A machine's two top decks are painted steel sheets, 2 mm thick, which lie on frames of 40 mm square tube. No fixing may show on top. Each deck is held down at four places by a small part joined to its underside, and this is that part.

- The deck's underside lies on the tube's top face.
- The tube's inner side face is upright and square to the deck. It has an M5 thread 20 mm below the deck's underside. The tube's edges are rounded to 4 mm.
- The screw has a 9.5 mm head and is turned from inside the cabinet, level with the thread.
- The deck's own weight rests on the tubes. The part only has to keep the deck from lifting or shifting: allow 100 N upward at each place.
- The deck is painted after this part is joined to it.
- Annual quantity: 240.

The deck is level and the thread is in an upright face, so the part is an angle. One leg is welded under the deck, and the other hangs down against the inside of the tube. The screw then goes in sideways, below the deck, and nothing shows on top.

It is laser cut from 2 mm DC01 and bent once. This mild sheet welds readily to the steel deck and folds at an inside radius of 2 mm.

The hanging leg is 30 mm long. Its 5.5 mm hole sits 20 mm down, level with the thread, and the leg still ends 10 mm above the tube's lower edge. The leg under the deck is 22 mm long, for the weld.

An upward pull of 100 N, about 11 mm out from the tube, bends the hanging leg. At its hole that is 100 x 11/(24.5 x 2²/6) = 67 MPa at most. DC01 yields at 140 MPa or more.

The model, in build123d:

```python
"""Deck bracket, drawn lying down: Y runs down the tube's side face from the deck's underside, and Z away from the tube."""

import math
from build123d import *

DECK_T = 2
BRACKET_W = 30
TUBE = 40
PX = (1, 0, 0)
PY = (0, 1, 0)
PZ = (0, 0, 1)
ADD = Mode.ADD
CUT = Mode.SUBTRACT
CLEAR = {3: 3.4, 4: 4.5, 5: 5.5, 6: 6.6, 8: 9}


def at(point, z_way=PZ, x_way=None):
    """The place whose origin is point and whose z and x axes point these ways."""
    return Location(Plane(point, x_dir=x_way or (PY if abs(tuple(z_way)[0]) > 0.9 else PX), z_dir=z_way))


def boss(d, points, way, length, mode=ADD):
    with Locations(*[at(p, way) for p in points]):
        Cylinder(d / 2, length, align=(Align.CENTER, Align.CENTER, Align.MIN), mode=mode)


def drill(d, points, way, depth):
    boss(d, points, way, depth, CUT)


def profile(plane, *outlines):
    """A sketch of closed outlines; a corner (u, v, radius) is rounded."""
    with BuildSketch(plane) as sketch:
        for corners in outlines:
            turn = sum(a[0] * b[1] - b[0] * a[1] for a, b in zip(corners, [*corners[1:], corners[0]]))
            Polygon(*[c[:2] for c in (corners if turn > 0 else corners[::-1])], align=None)
        round_corners = [c for corners in outlines for c in corners if len(c) > 2 and c[2]]
        for radius in sorted({c[2] for c in round_corners}):
            fillet([v for v in sketch.vertices() if any(c[2] == radius and math.hypot(v.X - c[0], v.Y - c[1]) < 1e-4 for c in round_corners)], radius)
    return sketch.sketch


def prism(axis, ends, *outlines, mode=ADD):
    """Outlines extruded along X (drawn in y, z), Y (x, z) or Z (x, y) from one end to the other."""
    start = min(ends)
    plane, way = {"X": (Plane.YZ.offset(start), PX), "Y": (Plane.XZ.offset(-start), PY), "Z": (Plane.XY.offset(start), PZ)}[axis]
    extrude(profile(plane, *outlines), max(ends) - start, dir=way, mode=mode)


def angle_section(leg_u, leg_v, t):
    """Sheet bent square at an inside radius of t, its heel on the origin."""
    return [(0, 0, 2 * t), (leg_u, 0), (leg_u, t), (t, t, t), (t, leg_v), (0, leg_v)]


reach = TUBE / 2

with BuildPart() as bracket:
    prism("X", (-BRACKET_W / 2, BRACKET_W / 2), angle_section(reach + 10, 22, DECK_T))
    drill(CLEAR[5], [(0, reach, 0)], PZ, DECK_T)

result = bracket.part
```
